In a servo motor the rear ball bearing has to slide lengthwise as the shaft warms up. Its housing is aluminium, which wears and grows away from the bearing. A sleeve between the two should cure both.

- Housing seat: 58 mm ± 0.015, 19.2 deep, with 4 mm of wall round it and a 42 mm hole in its floor.
- Bearing: 52 mm outside, 15 wide, rear face 2 mm ahead of the floor.
- A wave washer, 45 to 51.4 mm, works in those 2 mm.
- Radial load 1010 N, shaft turning at up to 3000 rpm.
- The sleeve must stay fixed up to 100 °C and may not stand out of the seat.
- 50,000 a year.

Steel grows with the bearing's ring, so the sliding fit opens far less when hot than in bare aluminium; S355 is enough at 1010/(52 × 15) = 1.3 MPa. The sleeve is turned from tube, with bore and outside in one set-up.

Nothing but its press fit holds it. The outside is 58.10 mm. With ± 0.015 on both parts the grip is 0.07 to 0.13 mm. Pressing flattens the turned surfaces, which costs about 0.8 of their two roughness depths: 0.8 × (0.006 + 0.006) = 0.01 mm. Aluminium outgrows steel by about 10 millionths per kelvin, so the loosest pair holds for 0.06/(58 × 0.00001) = 103 K, to about 120 °C. An outside of 58.08 mm would leave it 0.04 mm, which is gone after 0.04/(58 × 0.00001) = 69 K, at about 90 °C: some 10 K short of the 100 °C. The tightest pair, at 0.13 mm, puts about 110 MPa into the 4 mm wall, where die-cast aluminium yields at some 160.

The bore is 52.01 mm, which leaves the ring 0.01 to slide. Pressing closes it a little, so it gets its last cut in the housing. The length of 18 mm covers washer and bearing and 1 mm more, and ends 1.2 mm inside the seat. A long chamfer on the outside starts the press, and one in the mouth leads the bearing in.

CAD program (CadQuery, mm):

```python
"""Bearing liner. z = 0 is its mouth, where the bearing enters; its other end, z = 18, rests on the seat's floor."""

import cadquery as cq

LEAD_IN = 0.5
BUSH_D, BUSH_GRIP, BUSH_AHEAD = 58, 0.1, 1  # a steel liner for the sliding bearing; its grip outlasts 100 °C
REAR_BEARING = (20, 52, 15)
REAR_SEAT_PLAY = 0.01
WAVE_GAP = 2

BUSH_L, BUSH_R, BUSH_BORE_R = BUSH_AHEAD + REAR_BEARING[2] + WAVE_GAP, (BUSH_D + BUSH_GRIP) / 2, (REAR_BEARING[1] + REAR_SEAT_PLAY) / 2
BUSH_RIM = [(BUSH_R - LEAD_IN, BUSH_L), (BUSH_R, BUSH_L - 1), (BUSH_R, 0)]
BUSH_MOUTH = [(BUSH_BORE_R + LEAD_IN, 0), (BUSH_BORE_R, LEAD_IN)]

result = (
    cq.Workplane("XZ")
    .polyline([*BUSH_RIM, *BUSH_MOUTH, (BUSH_BORE_R, BUSH_L)])
    .close()
    .revolve(360, (0, 0), (0, 1))
)
```
